The control box at the end of a rail cart needs a lift-off lid that keeps rain out. Sixty a year.

Datum: middle of the box, at deck level, which the lid's top must match.
- Box: 276 x 1,400 outside, its top edge 6.3 down. Foam on the lid, 6 thick, should be squeezed to about 4 on that edge.
- The deck's edge is 10 from one long wall.
- On the other long wall, three M5 standoffs at 0 and ±550 along it, 24 down, end 2.7 outside the wall.
- On one short wall a display starts 54 down.
- A bow handle of 8 mm bar is welded to the middle of each short side, 14 down.
- An earth stud is welded underneath.
- One person lifts it.

I make a shallow pan from one sheet of DC01, laser cut and bent four times, then painted with its handles. The 6.3 above the box's edge settles the sheet: 2.28 of steel over foam squeezed to 4.

Outside it is 286 x 1,410. That leaves 5 to the deck's edge, and the skirt rests against the standoffs, 2.7 off the wall. The skirt is 39 deep, so it sheds rain well below the seal, leaves 12 of metal under the 5.8 screw holes and stays above the display.

The short skirts run the full width and cover the ends of the long ones, with a 0.5 gap. The corner reliefs that the bends need lie just outside the box's walls, so water entering there runs down outside. At about 9.5 kg, one person can lift it.

The part in FreeCAD (millimetres):

```python
"""Box lid. A pan, drawn open side up; the short skirts close the corners."""

import FreeCAD as App
import Part
from FreeCAD import Vector

SHEET, SHEET_R = 2.28, 2.5  # sheet of box and lid, and its inner bend radius
DECK_Z = 630
LID_L, LID_W, LID_H, LID_CORNER_GAP = 286, 1410, 39, 0.5
LID_SCREW_YS, LID_SCREW_Z, LID_HOLE_D = (-550, 0, 550), 606, 5.8  # three M5 through one long skirt


def rounded_block(width, length, height, z, radius):
    """A block centred on the z axis, from z up, with its two bottom edges along y rounded."""
    block = Part.makeBox(width, length, height, Vector(-width / 2, -length / 2, z))
    edges = [e for e in block.Edges if e.BoundBox.ZMax < z + 0.01 and e.BoundBox.YLength > length / 2]
    return block.makeFillet(radius, edges)


def folded_u(width, height, length, thickness, radius):
    """Sheet bent to a U that is open to +z, `width` along x, with legs `height` high."""
    outside = rounded_block(width, length, height, 0, radius + thickness)
    inside = rounded_block(width - 2 * thickness, length, height, thickness, radius)
    return outside.cut(inside)


bend = SHEET_R + SHEET
long_u = folded_u(LID_L, bend + 1, LID_W - 2 * bend, SHEET, SHEET_R)
short_u = folded_u(LID_W, bend + 1, LID_L - 2 * bend, SHEET, SHEET_R).rotated(Vector(0, 0, 0), Vector(0, 0, 1), 90)

skirt_z = bend + 1
skirt_h = LID_H - skirt_z
long_skirt = LID_W - 2 * (SHEET + LID_CORNER_GAP)
skirts = []
for x in (-LID_L / 2, LID_L / 2 - SHEET):
    skirts.append(Part.makeBox(SHEET, long_skirt, skirt_h, Vector(x, -long_skirt / 2, skirt_z)))
for y in (-LID_W / 2, LID_W / 2 - SHEET):
    skirts.append(Part.makeBox(LID_L, SHEET, skirt_h, Vector(-LID_L / 2, y, skirt_z)))
lid = long_u.multiFuse([short_u] + skirts).removeSplitter()

for across in LID_SCREW_YS:
    start = Vector(-LID_L / 2 - SHEET, across, DECK_Z - LID_SCREW_Z)
    lid = lid.cut(Part.makeCylinder(LID_HOLE_D / 2, 3 * SHEET, start, Vector(1, 0, 0)))

result = lid
Part.show(result)
```
